Five identical push keys sit on the printer's control panel, so 7,500 are needed a year. Each passes through a 14.6 × 10.6 mm opening with 2.3 mm corner radii.

Take the back face of the bezel as z = 0. The panel's front surface is at z = +3, the circuit board at z = -6.5, and the top of a small push switch, centred under the opening, at z = -1.5. Behind the bezel each key has 19 × 15 mm of room, the long side along the opening's long side.

The key must come back by itself, must not rest on its switch, and must not fall out forwards. Operators press it with inky, dusty fingers, and should find it by touch.

One piece of moulded silicone can be cap, spring and dust skirt together, so nothing has to be assembled inside the key.

The cap is 14 × 10 mm, which leaves 0.3 mm of play all round in the opening. It rises to z = 4.5, so it stands 1.5 mm proud of the panel. Its top edge is rounded by 0.8 mm and its sides have 1 degree of draft.

A web 0.5 mm thick and 1.3 mm wide joins the cap to a 1 mm skirt. The skirt stands on the board and fills the 6.5 mm up to the bezel, so the key is held captive while the web flexes and returns the cap. The skirt measures 18.6 × 14.6 mm outside, within the room given.

A tapered plunger under the cap ends at z = -1.3, 0.2 mm above the switch, so the key at rest does not press it.

CAD program (CadQuery, mm):

```python
"""Key."""

import cadquery as cq

KEY_DEEP = 6.5
KEY_RISE = 4.5
KEY_W = 14
KEY_H = 10
KEY_WEB = 0.5
WEB_SPAN = 1.3
SKIRT_T = 1
PLUNGER_L = 1.3


def slab(w, h, r, span, taper=0):
    """Rounded rectangle, extruded from span[0] to span[1] along z."""
    outline = cq.Sketch().rect(w, h).vertices().fillet(r).reset()
    return (
        cq.Workplane("XY", origin=(0, 0, span[0]))
        .placeSketch(outline)
        .extrude(span[1] - span[0], taper=taper)
    )


w, h = KEY_W + 2 * WEB_SPAN, KEY_H + 2 * WEB_SPAN
plunger = cq.Workplane(obj=cq.Solid.makeCone(1.6, 1.8, PLUNGER_L, pnt=cq.Vector(0, 0, -PLUNGER_L)))

key = (
    slab(KEY_W, KEY_H, 2, (0, KEY_RISE), taper=1)
    .faces(">Z")
    .edges()
    .fillet(0.8)
    .union(slab(w + 2 * SKIRT_T, h + 2 * SKIRT_T, 3, (0, -KEY_DEEP)))  # the skirt stands on the board, its thin web returns the key
    .cut(slab(w, h, 2, (-KEY_DEEP, -KEY_WEB), taper=0.5))
    .union(plunger)
)

result = key
```
